Pulling this piece frees an optical module from its cage. Millimetres: x rearward from the cage's stop, z up, symmetric in y.
- It moves 2.0 forward and back, outside a body with flanks at y ±9.175.
- Flank grooves: z 2.8 to 8.95, floor y ±8.675, deepening to ±7.625 behind x -41.
- Nose: flanks at y ±8.675 and top at z 12.6, the edges between them rounded 0.4, from x -71 to a rear wall at x -63.6; nothing above z 13.5.
- Cage flaps: they rest on shoulders at x -29.6 and reach in to y ±8.2. The pull must push them out to the flank. Each shoulder's edge lies at y ±8.875, with a lead of 20 degrees out to the flank. Recesses behind the shoulders span z 4.4 to 7.3, to x -26.85.
- Springs: diameter 1.6, at y ±7.7, z 5.5, pushing rearward at x -49.4 with up to 3.5 N each. Their pockets reach in to y ±6.8, span z 4.6 to 6.4 and end at x -46.8.
- End stops: slots at y ±7.625 to 8.275, front end x -34.5, floor z 2.0.
- A soft grip is moulded on ahead of x -72, in legs from y 7.4 to 9.35. It transmits 90 N.

Yearly need: 100,000.

The grooves are 0.5 deep, so I take 0.4 half-hard stainless 304 strip and fold the whole piece in a progressive die, at an inside radius of one thickness. A bridge over the nose joins two arms and meets the rear wall at rest.

Each arm steps inward by 1.0 to leave the flap its pocket, then rises at 30 degrees into a tongue that ends 0.05 below the flank. At full pull the raised part stands about 0.3 ahead of the shoulder, so the flap is lifted over the shoulder's edge, and the lead there carries it on to the flank. A lug 0.8 deep under the arm meets the slot's end after 2.0.

A finger 1.6 wide is bent inward from a window to take the spring. 3.5 N at 1.28 from the strip's middle gives about 105 MPa, well within 304. The front tangs have a 2.4 hole and a head 8.3 high, so the moulded grip locks on by shape. Beside the hole, 45 N on about 1.2 mm² is under 40 MPa. Where the arm steps by 1.0, the same 45 N also bends its section of 5.8 by 0.4, with up to 45 N mm on 0.155 mm³, or about 290 MPa. Annealed 304 yields near 210 MPa, so the strip must be half-hard, which holds over 500.

CAD program (CadQuery, mm):

```python
"""Release slider."""

from math import cos, radians, tan
import cadquery as cq

HALF = 18.35 / 2
FRONT = -71.0
NOSE_TOP, NOSE_STEP = 13.1, -63.6
SEAM = 2.8
PLAY = 0.1
STRIP, CORNER = 0.4, 0.25  # bent at a radius of one thickness
BRIDGE_FROM = -69.5
ARM_END = -30.1
ARM_LOW = SEAM + 0.05
ARM_HIGH = 8.65
JOGGLE, JOGGLE_FROM, JOGGLE_TO = 1.0, -36.9, -33.5
TONGUE_FROM, TONGUE_END, TONGUE_LOW, TONGUE_HIGH, TONGUE_ANGLE = -29.7, -27.1, 4.55, 7.15, 30
LUG_FROM, LAND_H = -32.5, 0.2
WINDOW_FROM, WINDOW_TO, WINDOW_H = -50.7, -46.8, 2.8
FINGER_X, FINGER_W, SPRING_Z = -49.2, 1.6, 5.5
TANG_HIGH, TANG_IN, TANG_ANGLE = 7.6, 0.6, 35
TANG_END, TANG_HOLE, TANG_HOLE_X = -77.3, 2.4, -74.9
ANCHOR_TO, ANCHOR_LOW, ANCHOR_HIGH = -74.2, 1.9, 10.2  # the tang's head in the grip's leg
LUG_H = 0.8
LUG_R = 0.1
TONGUE_SUNK = 0.05
SPRING_D = 1.6
SPRING_Y = 7.7
ARM_Y = HALF - STRIP / 2


def bent(points, t, plane):
    """The section of a strip along its middle line, bent at an inside radius of one thickness."""
    path = [cq.Vector(*p) for p in points]
    radius = 1.5 * t

    # start, middle and end of each bend, with the direction of the strip there
    bends = []
    for a, b, c in zip(path, path[1:], path[2:]):
        u, v = (b - a).normalized(), (c - b).normalized()
        half = u.getAngle(v) / 2
        setback = radius * tan(half)
        inward = (v - u).normalized()
        bends.append([(b - u * setback, u),
                      (b + inward * (radius / cos(half) - radius), (u + v).normalized()),
                      (b + v * setback, v)])

    def edge(station, side):
        p, d = station
        return (p.x - d.y * side * t / 2, p.y + d.x * side * t / 2)

    first = (path[0], (path[1] - path[0]).normalized())
    last = (path[-1], (path[-1] - path[-2]).normalized())
    section = cq.Workplane(plane).moveTo(*edge(first, 1))
    for start, middle, end in bends:
        section = section.lineTo(*edge(start, 1)).threePointArc(edge(middle, 1), edge(end, 1))
    section = section.lineTo(*edge(last, 1)).lineTo(*edge(last, -1))
    for start, middle, end in reversed(bends):
        section = section.lineTo(*edge(end, -1)).threePointArc(edge(middle, -1), edge(start, -1))
    return section.lineTo(*edge(first, -1)).close()


ARM_PATH = [(TANG_END, ARM_Y - TANG_IN), (FRONT - PLAY - TANG_IN / tan(radians(TANG_ANGLE)), ARM_Y - TANG_IN), (FRONT - PLAY, ARM_Y),
            (JOGGLE_FROM, ARM_Y), (JOGGLE_TO, ARM_Y - JOGGLE), (TONGUE_FROM, ARM_Y - JOGGLE),
            (TONGUE_FROM + (JOGGLE - TONGUE_SUNK) / tan(radians(TONGUE_ANGLE)), ARM_Y - TONGUE_SUNK), (TONGUE_END, ARM_Y - TONGUE_SUNK)]
FINGER_PATH = [(WINDOW_FROM, ARM_Y), (FINGER_X, ARM_Y), (FINGER_X, SPRING_Y - SPRING_D / 2 + 0.05)]
ARM_SIDE = [(BRIDGE_FROM, NOSE_TOP), (BRIDGE_FROM, TANG_HIGH), (ANCHOR_TO, TANG_HIGH), (ANCHOR_TO, ANCHOR_HIGH), (TANG_END, ANCHOR_HIGH),
            (TANG_END, ANCHOR_LOW), (ANCHOR_TO, ANCHOR_LOW), (ANCHOR_TO, ARM_LOW), (LUG_FROM, ARM_LOW),
            (LUG_FROM, ARM_LOW - LUG_H), (ARM_END, ARM_LOW - LUG_H), (ARM_END, TONGUE_LOW), (TONGUE_END, TONGUE_LOW),
            (TONGUE_END, TONGUE_HIGH), (ARM_END, TONGUE_HIGH), (ARM_END, ARM_HIGH + LAND_H), (LUG_FROM, ARM_HIGH + LAND_H),
            (LUG_FROM - LAND_H, ARM_HIGH), (NOSE_STEP, ARM_HIGH), (NOSE_STEP, NOSE_TOP)]

knee = NOSE_TOP - 2 * STRIP

side = (
    cq.Workplane("XZ")
    .polyline(ARM_SIDE).close()
    .extrude(-(HALF + 1))
    .edges("|Y")
    .filter(lambda e: e.Center().z < knee and not LUG_FROM - 1 < e.Center().x < LUG_FROM + 1)
    .fillet(CORNER)
    .edges("|Y")
    .filter(lambda e: LUG_FROM - 1 < e.Center().x < LUG_FROM + 1)
    .fillet(LUG_R)
)
window = (
    cq.Workplane("XZ")
    .center((WINDOW_FROM + WINDOW_TO) / 2, SPRING_Z)
    .rect(WINDOW_TO - WINDOW_FROM, WINDOW_H)
    .extrude(-(HALF + 1))
    .edges("|Y").fillet(CORNER)
)
tang_hole = (
    cq.Workplane("XZ")
    .center(TANG_HOLE_X, (ARM_LOW + TANG_HIGH) / 2)
    .circle(TANG_HOLE / 2)
    .extrude(-(HALF + 1))
)

arm = bent(ARM_PATH, STRIP, cq.Plane.XY()).extrude(knee)
arm = arm.intersect(side.cut(window).cut(tang_hole))
finger = bent(FINGER_PATH, STRIP, cq.Plane.XY((0, 0, SPRING_Z - FINGER_W / 2))).extrude(FINGER_W)
arms = arm.union(finger).mirror("XZ", union=True)

crown = NOSE_TOP - STRIP / 2
bridge_path = [(-ARM_Y, knee - 1), (-ARM_Y, crown), (ARM_Y, crown), (ARM_Y, knee - 1)]
bridge = bent(bridge_path, STRIP, cq.Plane.YZ((BRIDGE_FROM, 0, 0))).extrude(NOSE_STEP - BRIDGE_FROM)

result = arms.union(bridge)
```
